We need a lid for the back of a pump's crankcase. It comes off so that a fitter can reach the connecting rod caps, and it also carries the dipstick and the drain.

Take the joint face as datum, with heights from the shaft's axis. The case is 207 wide and 144 high there, with 5 mm walls and eight M8 threads at (±103.5, ±41) and (±35, ±72.5). Ribs inside the case widen its joint face to 9.6 mm round each thread's centre. The moving parts stay 9 mm inside the joint. Oil stands 3 to 13 mm below the axis. The dipstick has an M16 x 1.5 thread ending 21 mm below its seat, a 13.5 x 2 O-ring, and marks 56 and 66 mm below the seat. The drain plug is M14 x 1.5, 12 mm long, on an 18 mm copper ring.

Hot oil splashes inside, without pressure. Add what oil room you can. We build 3,000 a year.

With no pressure behind it, the cover needs stiffness only at its joint. It is die-cast A380, painted, with an 8 mm flange and a 4 mm dome. The dome stands up to 40 mm behind the joint and adds oil room. It opens toward one die half, and a slide forms the dipstick's hole.

The dipstick's marks set its seat 53 mm above the axis, which puts them at 3 and 13 mm below. It stands 25 mm behind the joint. The drain is 56 mm below the axis, in a small sump that opens into the cover.

The eight screws crowd the rim, so the seal line bends inward round each one. A 2.4 mm O-ring lies in a milled groove 3 wide and 1.85 deep, which squeezes it by 23%. The screw holes are 9 mm. Inner bosses give both threads their length without thickening the dome.

The part in CadQuery (millimetres):

```python
"""Rear cover."""

from math import radians, sqrt, tan
import cadquery as cq

SKIN = 0.4
LEAD_IN = 1
M14_FINE, M16_FINE = (14, 1.5, 12.5), (16, 1.5, 14.5)
M8_CLEAR = 9
CASE_BACK = -68
WALL = 5
CORNER = 9
CROWN_R, CROWN_X, CROWN_Z = 1900, -90, 72
FLANK_Y, FLANK_SLOPE = 98, 0.08
SIDE_BOLT, TOP_BOLT = (103.5, 41), (35, 72.5)
REAR_BOLTS = [(s * y, t * z) for y, z in (SIDE_BOLT, TOP_BOLT) for s in (-1, 1) for t in (-1, 1)]
REAR_BOSS_D = 15
RIB_R = 10
LID_T, LID_DEPTH, LID_WALL, LID_GROOVE = 8, 40, 4, (3, 1.85)  # rear cover
DIPSTICK_AT, DRAIN_AT, SUMP_L = (-25, 0, 53), (-29, 0, -56), 15  # from the rear cover's face
DIPSTICK_NECK, DIPSTICK_L, DIPSTICK_SEAT = (13.8, 3.15), 21, 17


def back(x, z=0):
    """A plane that looks to the rear, with z up."""
    return cq.Plane(origin=(x, 0, z), xDir=(0, -1, 0), normal=(-1, 0, 0))


def turned(on, corners):
    """A solid of revolution about the plane's normal, from corners (diameter, z)."""
    solid = (
        cq.Workplane("XZ")
        .polyline([(d / 2, z) for d, z in corners])
        .close()
        .revolve(360, (0, 0), (0, 1))
    )
    return cq.Workplane(obj=solid.val().moved(on.location))


def drafted(on, d, z0, z1, angle=1):
    """A boss or core that is d across at z0 and narrows toward z1."""
    return turned(on, [(0, z0), (d, z0), (d - 2 * abs(z1 - z0) * tan(radians(angle)), z1), (0, z1)])


def rounded(width, height, r):
    return cq.Sketch().rect(width, height).vertices().fillet(r)


def crown(x):
    """Height of the crankcase's top."""
    return CROWN_Z - CROWN_R + sqrt(CROWN_R**2 - (x - CROWN_X) ** 2)


def flank(x):
    """Half width of the crankcase."""
    return FLANK_Y - FLANK_SLOPE * x


def lobed(on, width, height, corner, lobe, blend, way):
    """A rounded rectangle that passes outside (way 1) or inside (way -1) the rear bolts."""
    path = cq.Workplane(on).moveTo(corner - width / 2, -height / 2)
    for dx, dy in ((1, 0), (0, 1), (-1, 0), (0, -1)):

        def point(along, out):
            return along * dx + out * dy, along * dy - out * dx

        if dx:
            end, side = width / 2, height / 2
            bolt, bolt_out = TOP_BOLT
        else:
            end, side = height / 2, width / 2
            bolt_out, bolt = SIDE_BOLT
        # centre of the blend, from the bolt
        rise = side + way * blend - bolt_out
        reach = sqrt((lobe + blend) ** 2 - rise**2)
        k = lobe / (lobe + blend)
        for b in (-bolt, bolt):
            path = (
                path.lineTo(*point(b - reach, side))
                .tangentArcPoint(point(b - k * reach, bolt_out + k * rise), relative=False)
                .tangentArcPoint(point(b + k * reach, bolt_out + k * rise), relative=False)
                .tangentArcPoint(point(b + reach, side), relative=False)
            )
        path = path.lineTo(*point(end - corner, side)).tangentArcPoint(
            point(end, side - corner), relative=False
        )
    return path.close()


def seal_line(grow):
    """The rear cover's O-ring runs round the opening, inside the screws"""
    return lobed(
        back(0),
        2 * flank(CASE_BACK) - WALL + 2 * grow,
        2 * crown(CASE_BACK) - WALL + 2 * grow,
        CORNER + grow,
        RIB_R - WALL / 2 - grow,
        5 + grow,
        -1,
    )


def lid_dome(inset):
    above = cq.Workplane(
        cq.Plane(origin=(0, 45, LID_DEPTH - inset), xDir=(1, 0, 0), normal=(0, -0.14, 1))
    ).rect(400, 400).extrude(60)
    dome = (
        cq.Workplane("XY")
        .placeSketch(rounded(168 - 2 * inset, 112 - 2 * inset, 16 - inset))
        .extrude(LID_DEPTH + 5, taper=4)
        .cut(above)
        .faces(">Z")
        .edges()
        .fillet(8 - inset)
    )
    return cq.Workplane(obj=dome.val().moved(back(SKIN, -5).location))


def dipstick_core():
    return drafted(cq.Plane(origin=DIPSTICK_AT), M16_FINE[2] - 0.3, 3, -DIPSTICK_L - 2)


def cast_rear_cover():
    drain = back(0, DRAIN_AT[2])
    rim = lobed(
        back(SKIN),
        2 * flank(CASE_BACK) + 1,
        2 * crown(CASE_BACK) + 1,
        CORNER,
        REAR_BOSS_D / 2 + 0.5,
        3,
        1,
    ).extrude(LID_T + SKIN, taper=2)
    dipstick_boss = (
        cq.Workplane(back(-1, DIPSTICK_AT[2] - 4))
        .placeSketch(rounded(30, 11, 2))
        .extrude(36, taper=1.5)
    )
    # inner bosses of the two threads
    dipstick_inner = (
        cq.Workplane("YZ", origin=(-36.5, 0, DIPSTICK_AT[2] - DIPSTICK_L + 8))
        .placeSketch(rounded(23, 16, 4))
        .extrude(24, taper=1)
    )
    drain_inner = drafted(drain, 25, 25.5, SUMP_L, 2)
    # the sump opens into the cover
    sump_mouth = cq.Workplane("XY", origin=(-SUMP_L, 0, DRAIN_AT[2])).box(
        SUMP_L + SKIN, 14, 16, centered=(False, True, False)
    )
    return (
        rim.union(lid_dome(0))
        .union(dipstick_boss)
        .union(drafted(drain, 27, 1, SKIN - DRAIN_AT[0], 2))
        .cut(lid_dome(LID_WALL))
        .union(dipstick_inner)
        .union(drain_inner)
        .cut(dipstick_core())
        .cut(drafted(drain, 18, -SKIN, SUMP_L, 2))
        .cut(drafted(drain, M14_FINE[2] - 0.5, SKIN - DRAIN_AT[0], SUMP_L - 1, 2))
        .cut(sump_mouth)
    )


width, depth = LID_GROOVE
groove = seal_line(width / 2).extrude(depth).cut(seal_line(-width / 2).extrude(depth))

# spot face, seat with its lead-in, and thread
dipstick_bore = turned(
    cq.Plane(origin=DIPSTICK_AT),
    [
        (0, 3),
        (26, 3),
        (26, 0),
        (DIPSTICK_SEAT + 2 * LEAD_IN * tan(radians(30)), 0),
        (DIPSTICK_SEAT, -LEAD_IN),
        (DIPSTICK_SEAT, -DIPSTICK_NECK[1]),
        (M16_FINE[0], -DIPSTICK_NECK[1]),
        (M16_FINE[0], -DIPSTICK_L - 3),
        (0, -DIPSTICK_L - 3),
    ],
)
drain_depth = -DRAIN_AT[0] - SUMP_L
drain_bore = turned(
    back(DRAIN_AT[0], DRAIN_AT[2]),
    [(0, 1), (25, 1), (25, 0), (M14_FINE[0], 0), (M14_FINE[0], -drain_depth), (0, -drain_depth)],
)

cover = (
    cast_rear_cover()
    .cut(cq.Workplane("YZ").rect(300, 300).extrude(10))
    .cut(groove)
    .copyWorkplane(cq.Workplane("YZ"))
    .pushPoints(REAR_BOLTS)
    .hole(M8_CLEAR, LID_T)
    .cut(dipstick_bore)
    .cut(drain_bore)
)

result = cover
```
